Two brake lines of a rotary table are switched and monitored in this block, which bolts to a housing's flat end face. From the tilt axis, the housing's oil holes are at (-44, -124) and (20, -124), and its M6 threads at (±52, -101) and (±8, -143). Each line needs a three-way cartridge valve, size 08 with a 3/4-16 thread and a body 36 mm across, and a pressure switch with a G1/8 thread. The valve's nose is the brake port; supply enters 29 mm and return 16 mm behind its seat. Supply and return connect by G1/8 on opposite sides. Oil is at 35 bar. Parts swing within 92 mm of the axis above, a window leaves y ±65 and h down to -152, and the valves stand out 53 mm within 158 of depth. Thirty a year.

The block is 124 x 54 x 65 mm. Its top lies at h -95, 3 mm clear of the swinging parts.

The housing's holes don't line up with the valves. So the back has two round recesses, 39 mm across and 5 deep, centred at (±32, -124). Each covers its housing hole, its valve's nose and its switch, which saves slanted drillings. An O-ring in a 44 mm step seals each one. At 35 bar the two push the block off with 2 x 1,520 x 3.5 = 10.6 kN, or 2.7 kN for each M6 screw.

The valves sit 40 mm apart, which leaves 4 mm between their bodies. One straight 7 mm drilling from each side reaches both valves, supply at 29 mm and return at 16, so nothing needs plugging.

Aluminium 6061-T6 suits the many deep, stepped holes. It is milled, drilled and anodised; 30 a year justify no casting.

The part in CadQuery (millimetres):

```python
"""Manifold. x and y are the brief's y and h, from the tilt axis. z = 0 is the face on the housing, drawn upward; the valves enter from below, at z = -65."""

from math import radians, tan
import cadquery as cq

G18, UNF34 = 9.73, 19.05  # ISO 228 G1/8; 3/4-16 UNF
G18_PITCH = 0.907
G18_DRILL = round(G18 - G18_PITCH, 1)
G18_DEPTH = 10
G18_DRILL_DEPTH = G18_DEPTH + 2 * G18_PITCH  # The drill goes two pitches deeper than the tap.
CLEARANCE = 6.6  # M6

OILWAY, LONG_OILWAY, PORT_SEAT = 5, 7, (11, 1.5)  # diameters of the drilled oilways; of the seat only the depth, 1.5, is used here, for the recesses' O-ring steps
PORT_H = -124
MANIFOLD_SCREWS = [(-52, -101), (52, -101), (-8, -143), (8, -143)]
MANIFOLD_HALF, MANIFOLD_H, MANIFOLD_LENGTH = 62, (-149, -95), 65
VALVE_H = -113
VALVES = [(-20, VALVE_H), (20, VALVE_H)]
PRESSURE_SWITCHES = [(-44, -135), (44, -135)]
WORK_PORTS = [(-32, PORT_H), (32, PORT_H)]
VALVE_CAVITY = [(17.5, 19), (15.9, 33), (14.3, 44)]  # size 08, three-way: diameter and depth behind the 3/4-16 thread
VALVE_MOUTH, VALVE_LEAD_IN = (20.6, 2.5), 30  # the seat of the valve's outer O-ring, and the slope that leads the others into their steps
PRESSURE_PORT = (-MANIFOLD_HALF, VALVE_H, 29 - MANIFOLD_LENGTH)
RETURN_PORT = (MANIFOLD_HALF, VALVE_H, 16 - MANIFOLD_LENGTH)

# The block, with its screw holes
block = (
    cq.Workplane("XY", origin=(0, 0, -MANIFOLD_LENGTH))
    .moveTo(0, sum(MANIFOLD_H) / 2)
    .rect(2 * MANIFOLD_HALF, MANIFOLD_H[1] - MANIFOLD_H[0])
    .extrude(MANIFOLD_LENGTH)
    .pushPoints(MANIFOLD_SCREWS)
    .circle(CLEARANCE / 2)
    .cutThruAll()
)

# Valve cavities and pressure switches, from below
for d, depth in [*VALVE_CAVITY, (UNF34, 14), VALVE_MOUTH]:
    block = block.pushPoints(VALVES).circle(d / 2).cutBlind(depth)
for d, depth in [(G18, G18_DEPTH), (G18_DRILL, G18_DRILL_DEPTH)]:
    block = block.pushPoints(PRESSURE_SWITCHES).circle(d / 2).cutBlind(depth)

# Lead-ins between the steps of the valve cavities
for d, depth in VALVE_CAVITY[:-1]:
    for x, y in VALVES:
        lead_in = cq.Solid.makeCone(
            d / 2,
            d / 2 - 1,
            1 / tan(radians(VALVE_LEAD_IN)),
            cq.Vector(x, y, depth - MANIFOLD_LENGTH),
            cq.Vector(0, 0, 1),
        )
        block = block.cut(cq.Workplane(obj=lead_in))

# Work recesses and oilways, from above: each recess joins a valve, its switch and its line
block = (
    block.copyWorkplane(cq.Workplane("XY"))
    .pushPoints(WORK_PORTS)
    .circle(39 / 2)
    .cutBlind(-5)
    .pushPoints(WORK_PORTS)
    .circle(44 / 2)
    .cutBlind(-PORT_SEAT[1])
    .pushPoints(VALVES + PRESSURE_SWITCHES)
    .circle(OILWAY / 2)
    .cutBlind(-(MANIFOLD_LENGTH - 10))
)

# Pressure and return ports, with their cross drillings
for port, way in [(PRESSURE_PORT, 1), (RETURN_PORT, -1)]:
    block = block.copyWorkplane(cq.Workplane("YZ", origin=port))
    for d, depth in [
        (G18, G18_DEPTH),
        (G18_DRILL, G18_DRILL_DEPTH),
        (LONG_OILWAY, MANIFOLD_HALF + VALVES[1][0] - 4),
    ]:
        block = block.pushPoints([(0, 0)]).circle(d / 2).cutBlind(way * depth)

result = block
```
